Along the flank of a model crane's telescopic boom run small hose troughs: U-shaped channels 12 mm wide outside, with sides 5.5 mm high and 1.4 mm outer bend radii. Up to six hoses of 2.5 mm lie inside, and the same hoses run back underneath. We need a guide, three to a trough and nine to a crane, that keeps this lower run together below the channel while the hoses slide lengthwise. The only load is the hoses' weight and drag. That makes 2,700 a year, in the open.

At 2,700 a year, with almost no load, this should be a single flat profile with no bending or machining. I laser-cut it from 1 mm stainless 304, tumble it, solder it to the trough and paint it.

The upper end is a fork, 12.1 mm wide inside, that the 12 mm channel drops into. Its arms reach the channel's full height, so the hoop can't rock sideways. Along the channel only its 1 mm edge steadies it, so a slotted jig must hold it square for soldering. The fork's inner corners have a 1.25 mm radius, inside the channel's own 1.4 mm, so the channel seats on its floor.

Below is a closed window 12 mm wide and 7.9 mm high. Four hoses side by side take 10 mm and a second layer makes 5 mm of height, so all six slide freely and can't drop out. The strips round the window are about 1 mm wide. The lower outer corners are rounded to 1.5 mm.

The window's edges are rounded to 0.2 mm on both faces, because as the laser leaves them they would cut into the sliding hoses. The tumbling does this before soldering, with chips small enough to pass through the window, and it takes the sharpness off the other edges too.

The model, in build123d:

```python
"""Hoop."""

import math
from build123d import *

X = Vector(1, 0, 0)
CUT = Mode.SUBTRACT
PITCH = {1.6: 0.35, 2: 0.4, 2.5: 0.45, 3: 0.5, 4: 0.7}  # ISO metric coarse
TROUGH_HALF = 6
TROUGH_TOP = 6
TROUGH_FLOOR = 0.5
HOOP_T = 1
HOOP_BOTTOM = -8.4
EDGE_BREAK = 0.2  # tumbled, before soldering
EAR_Y = -9.9
EAR_HOLES = [-1.3, 3.3]


def across(x):
    """The plane across x; sketches on it are in (y, z)."""
    return Plane.YZ.offset(x)


def closed(runs, plane):
    """The face inside a chain of corners (one point), chamfers (two) and arcs (three)."""
    runs = [[plane.from_local_coords(Vector(p)) for p in run] for run in runs]
    edges = []
    for run, following in zip(runs, runs[1:] + runs[:1]):
        if len(run) > 1:
            edges.append(Edge.make_line(*run) if len(run) == 2 else Edge.make_three_point_arc(*run))
        if (run[-1] - following[0]).length > 1e-6:
            edges.append(Edge.make_line(run[-1], following[0]))
    return Face(Wire(edges))


def outline(points, plane=Plane.XY):
    """A polygon. A third number rounds that corner, or chamfers it if it is negative."""
    runs = []
    for k, point in enumerate(points):
        corner, size = Vector(*point[:2]), point[2] if len(point) > 2 else 0
        a, b = ((Vector(*points[j % len(points)][:2]) - corner).normalized() for j in (k - 1, k + 1))
        half = math.acos(a.dot(b)) / 2 if size else 0
        if size > 0:
            leg, crown = size / math.tan(half), size / math.sin(half) - size
            runs.append([corner + a * leg, corner + (a + b).normalized() * crown, corner + b * leg])
        else:
            runs.append([corner - a * size, corner - b * size] if size else [corner])
    return closed(runs, plane)


def rect(x0, x1, y0, y1, plane=Plane.XY, r=0):
    return outline([(x0, y0, r), (x1, y0, r), (x1, y1, r), (x0, y1, r)], plane)


HOLES = []  # the hole table: each hole enters itself as it is cut


def hole(kind, at, along, d, depth, wall, **more):
    """Cuts a round hole from its mouth; wall lists (diameter, depth) from there on."""
    mouth = Plane(origin=at, z_dir=along)
    points = [(0, 0), *((size / 2, deep) for size, deep in wall)] + ([(0, wall[-1][1])] if wall[-1][0] else [])
    revolve(outline(points, Plane(origin=at, x_dir=mouth.x_dir, z_dir=-mouth.y_dir)), Axis(at, along), mode=CUT)
    HOLES.append({"kind": kind, "at": Vector(at), "along": mouth.z_dir, "d": d, "depth": depth, "wall": wall, **more})


def tap_through(at, along, m, depth, pitch=None):
    hole("tap", at, along, m, depth, [(m, 0), (m, depth)], pitch=pitch or PITCH[m])


t = HOOP_T
ear = False

half, seat, floor = TROUGH_HALF + t, TROUGH_HALF + 0.05, TROUGH_FLOOR - 0.05
with BuildPart() as frame:
    extrude(outline([(-half, HOOP_BOTTOM - t, 1.5), (half, HOOP_BOTTOM - t, 1.5), (half, TROUGH_TOP), (seat, TROUGH_TOP), (seat, floor, 1.25), (-seat, floor, 1.25), (-seat, TROUGH_TOP), (-half, TROUGH_TOP)], across(0)), t, dir=-X)
    extrude(rect(-TROUGH_HALF, TROUGH_HALF, HOOP_BOTTOM, TROUGH_FLOOR - t, across(0), 0.8), t, dir=-X, mode=CUT)
    fillet([edge for face in frame.faces().filter_by(Axis.X) for edge in face.inner_wires()[0].edges()], EDGE_BREAK)  # the hoses slide over the window's edges
    if ear:
        extrude(outline([(EAR_Y - 2.1, -3.6, 1), (-half, -3.6), (-half, 5.6), (EAR_Y - 2.1, 5.6, 1.8)], across(0)), t, dir=-X)
        for z in EAR_HOLES:
            tap_through((0, EAR_Y, z), -X, 1.6, t)

result = frame.part
```
